We need the wheel that turns the X belt round at the far end of a laboratory robot's beam. The belt is HTD 5M, 12 mm wide. The drive pulley at the other end has 16 teeth, and the upper run is clamped to the carriage, so both runs must stay parallel to the travel.

The wheel turns on two 695 bearings (5 × 13 × 4) on an M5 axle. Take the belt's middle as datum: the inner rings are held 7 mm apart, centred on it, and the slide that carries the axle has its face 8 mm to one side. At the end of the tension travel a block stands 15 mm from the axle's centre.

Belt pull on the axle is 287 N at rest and about 400 N at peak drive force. Speed reaches 1,125 rpm. Dry indoor air, some dust. 150 a year.

Parallel runs need the same 16 teeth as the drive pulley, so the toothed rim is 24.3 mm across. I turn the wheel from 6061 and mill the teeth.

The belt needs a flange on each side, but a cutter can't pass two solid ones. One flange, 28 mm across, is turned on. The other end is a 17 mm spigot that lies below the tooth roots, so the cutter runs out over it. A bought ring 1 mm thick is then pressed on, and four small lugs are staked 0.4 mm over it. The 28 mm rim clears the block by 1 mm.

Between the flanges are 13 mm for the 12 mm belt. The wheel is 15 mm wide from face to face, and 15.4 mm over the lugs. It goes on with the turned flange toward the slide, which leaves 0.5 mm; the other way round, the lugs would leave only 0.1 mm. Each face has a seat 4 mm deep with a light press of 0.012 mm, and the floors are 7 mm apart to match the inner rings. About 3.5 mm of metal remains between tooth root and bearing.

The model, in build123d:

```python
"""X idler."""

import math
from collections import namedtuple
from functools import cache
from build123d import *

CUT = Mode.SUBTRACT
LEAD_IN = 0.4
PRESS = 0.02
LIGHT_PRESS = 0.012
Bearing = namedtuple("Bearing", "bore ring outside width")
B695 = Bearing(5, 7.6, 13, 4)
Belt = namedtuple("Belt", "pitch cord back groove depth flange")
HTD5 = Belt(5, 0.57, 1.5, 3.2, 2.2, 2)
Idler = namedtuple("Idler", "belt teeth width")
X_IDLER = Idler(HTD5, 16, 13)
FLANGE_T = 1


def tip_r(pulley):
    return round(pulley.teeth * pulley.belt.pitch / math.tau - pulley.belt.cord, 2)


def bearing_floor(bearing):
    """From an idler's middle to the floor of each bearing seat."""
    return IDLER_W / 2 - bearing.width


IDLER_W = 15
IDLER_FLANGE = 28
IDLER_SPIGOT = 17
IDLER_LAND = 1
STAKE_OVER = 0.4
STAKE_W = 2


def at_z(z):
    return Plane.XY.offset(z)


def outline(*corners):
    """A polygon; a third number rounds that corner."""
    with BuildSketch() as sketch:
        with BuildLine():
            Polyline(*[corner[:2] for corner in corners], close=True)
        make_face()
        for u, v, radius in (corner for corner in corners if len(corner) == 3):
            fillet(sketch.vertices().sort_by_distance((u, v, 0))[0], radius)
    return sketch.sketch


def half_section(*corners):
    """(radius, z) corners of a turned piece."""
    return Plane.XZ * outline(*corners)


def tooth_grooves(wheel):
    with BuildSketch() as sketch:
        with PolarLocations(tip_r(wheel) - wheel.belt.depth + wheel.belt.groove, wheel.teeth):
            SlotOverall(2 * wheel.belt.groove, wheel.belt.groove)
    return sketch.sketch


def idler_blank(bearing, *rim):
    """A wheel with a bearing seat in each face; rim is its outside from the top down."""
    seat, face, floor = (bearing.outside - LIGHT_PRESS) / 2, IDLER_W / 2, bearing_floor(bearing)
    half = [(seat + LEAD_IN, face), (seat, face - LEAD_IN), (seat, floor), (bearing.outside / 2 - IDLER_LAND, floor)]
    revolve(half_section(*rim, *[(r, -z) for r, z in half], *half[::-1]), Axis.Z)


def idler_profile(idler):
    face, side, tip = IDLER_W / 2, idler.width / 2, tip_r(idler)
    return [((IDLER_SPIGOT + 2 * PRESS) / 2, z) for z in (face, side)] + [(tip, side), (tip, -side), (IDLER_FLANGE / 2, -side), (IDLER_FLANGE / 2, -face)]


def toothed_idler(idler):
    """One flange is turned on; the other is pressed onto a spigot once the teeth are cut."""
    with BuildPart() as part:
        idler_blank(B695, *idler_profile(idler))
        extrude(tooth_grooves(idler), idler.width / 2, both=True, mode=CUT)
    return part.part


def staked_idler(idler):
    """Four lugs are staked from the spigot over the pressed flange."""
    with BuildPart() as part:
        add(toothed_idler(idler))
        with BuildSketch(at_z(idler.width / 2 + FLANGE_T)):
            with PolarLocations(IDLER_SPIGOT / 2, 4):
                Rectangle(2 * STAKE_OVER, STAKE_W)
        extrude(amount=STAKE_OVER)
    return part.part


@cache
def make_x_idler():
    return staked_idler(X_IDLER)


result = make_x_idler()
```
